- Joins an actuator's push rod to the bed it lifts.
- Datum: the end face of the rod, on its axis; distances run forward.
- Rod: aluminium tube, 25 mm outside, threaded M20 x 1 inside for 18 mm. It can't turn, and its thread may start at any angle.
- Bed: a 10 mm pin across the axis at 15 mm, through a 6 mm lug that is rounded to 9 mm about the pin. The lug swings on the pin, which lies parallel to the pin at the actuator's rear.
- Two plastic bushes, one on each side of the lug, line the pin's hole: 13 mm outside, with a barb 13.7 mm across whose ledge lies 8.6 mm from the axis and faces outward.
- Nothing may reach beyond 27 mm.
- Load: 2,000 N in push, 3,000 N in a jam, 500 N in pull.
- Indoors, wiped clean; in sight. 30,000 a year.

A round fork suits a round rod, so this is turned from bar in 6061-T6, 25 mm across, then bored, grooved and slotted in one set-up on the mill.

The push goes through the thread, as the shoulder can't be counted on. The clevis is screwed home, turned back by up to half a turn until its pin lies parallel to the rear one, and set with thread locker. That leaves up to 0.5 mm between shoulder and rod, and puts pin and nose as much further forward. About 11 mm of full thread shears on some 340 mm², 9 MPa at 3,000 N, which is little for aluminium. The spigot is 14 mm long, with a 2 mm relief behind the thread so that it can be screwed home first.

The slot is 6.2 mm wide and ends 11 mm behind the pin, which leaves the lug 2 mm. Behind its eye each ear has about 169 mm² of section, 9 MPa in a jam. A groove of 14 mm in each eye takes the barb.

The nose ends at 24 mm, rounded by 2.5 mm. That leaves about 2 mm of metal ahead of the groove, and less at the rounded edge: a push doesn't load it, and the handling pull is small.

The model, in OpenSCAD:

```openscad
// Front clevis.

$fn = 96;

ROD_D = 25;
ROD_THREAD = 20;
CLEVIS_LENGTH = 24;
CLEVIS_ROUND = 2.5;
CLEVIS_PIN = 15;
CLEVIS_SLOT = 6.2;
CLEVIS_SLOT_DEPTH = 20;
CLEVIS_SPIGOT = 14;
EYE_D = 13;
EYE_X = CLEVIS_SLOT / 2 + 0.1;
BARB_Z = 5.4;
EYE_GROOVE_D = 14;
EYE_GROOVE = 2;
EYE_GROOVE_X = EYE_X + BARB_Z + 0.1 - EYE_GROOVE / 2;

eps = 0.01;
r = ROD_D / 2;
thread = ROD_THREAD / 2;

// (r, z) points of the turned shape, with its rounded top edge.
module half_section() {
    polygon(concat(
        [
            [0, -CLEVIS_SPIGOT],
            [thread - 0.8, -CLEVIS_SPIGOT],
            [thread, -CLEVIS_SPIGOT + 0.8],
            [thread, -2],
            [thread - 0.8, -2],
            [thread - 0.8, 0],
            [r, 0]
        ],
        [for (a = [0 : 3.75 : 90])
            [r - CLEVIS_ROUND + CLEVIS_ROUND * cos(a),
             CLEVIS_LENGTH - CLEVIS_ROUND + CLEVIS_ROUND * sin(a)]],
        [[0, CLEVIS_LENGTH]]
    ));
}

module clevis() {
    difference() {
        rotate_extrude() half_section();

        // slot
        translate([-CLEVIS_SLOT / 2, -ROD_D, CLEVIS_LENGTH - CLEVIS_SLOT_DEPTH])
            cube([CLEVIS_SLOT, 2 * ROD_D, CLEVIS_SLOT_DEPTH + eps]);

        // eye bore and its grooves
        translate([0, 0, CLEVIS_PIN]) rotate([90, 0, 90]) {
            cylinder(d = EYE_D, h = 2 * ROD_D, center = true);
            for (side = [-1, 1])
                translate([0, 0, side * EYE_GROOVE_X])
                    cylinder(d = EYE_GROOVE_D, h = EYE_GROOVE, center = true);
        }
    }
}

clevis();
```
